The cable depressor of our burial vehicle trails from a vertical hinge, and that hinge needs a support under the middle of the frame. One a year.

Heights are measured down from the underside of the frame rail, a 6061 box 200 wide with its corners rounded to 20, to which you weld. Two hinge plates, 30 thick and 110 wide, are welded to your aft face at 64 to 94 and at 420 to 450. A lug 100 long and 20 thick is welded to your left face at 180, for a centring strut. A camera sits on your front face at 400; its foot is 132 x 50, with two M8 screws 108 apart. Stay above 600, where the cable passes.

The depressor weighs about 130 kg, with its centre 1.75 m aft of your middle. Worst case: a 3 g lift. Depth 300 m.

The lift case gives 130 x 29.4 = 3.8 kN, and 3.8 x 1.75 = 6.7 kNm at the weld under the rail. A 140 square box of 6061-T6 with a 15 wall and corners rounded to 15 has 271,000 mm³, so it sees 25 MPa where a weld leaves about 115.

The width comes from the neighbours. The flat of the aft face is 110 wide, as the hinge plates are. The rail's flat is 160 wide, so 10 of it stays free on each side for the weld. The box is sawn to 470, which leaves 20 below the lower hinge plate.

The camera's two M8 threads go right through the wall, so I do not try to seal the box. Its lower end is open and the sea cannot crush it. It does trap up to 5.7 l of air, which shrinks as the vehicle dives and costs at most 57 N of lift.

The part in CadQuery (millimetres):

```python
"""Hanger. z runs up from its open lower end to the underside of the rail at 470; the front face looks toward the bow, at -y."""

import cadquery as cq

BEAM = 200
UPPER_Z = 1400

CAMERA_BOLTS = [(-54, 0), (54, 0)]
HANGER_Z = 830
HANGER_BOX = (140, 140, 15)
HANGER_L = UPPER_Z - BEAM / 2 - HANGER_Z
# the middle of the camera's foot, on the front face and 400 below the rail
TUNNEL_CAMERA = cq.Workplane("XZ", origin=(0, -HANGER_BOX[1] / 2, 70))


def box_section(width, height, wall, length):
    bore = cq.Workplane("XY").rect(width - 2 * wall, height - 2 * wall).extrude(length)
    return (
        cq.Workplane("XY")
        .rect(width, height)
        .extrude(length)
        .edges("|Z")
        .fillet(wall)
        .cut(bore)
    )


def make_hanger():
    return (
        box_section(*HANGER_BOX, HANGER_L)
        .copyWorkplane(TUNNEL_CAMERA)
        .pushPoints(CAMERA_BOLTS)
        .hole(8, HANGER_BOX[2])
    )


result = make_hanger()
```
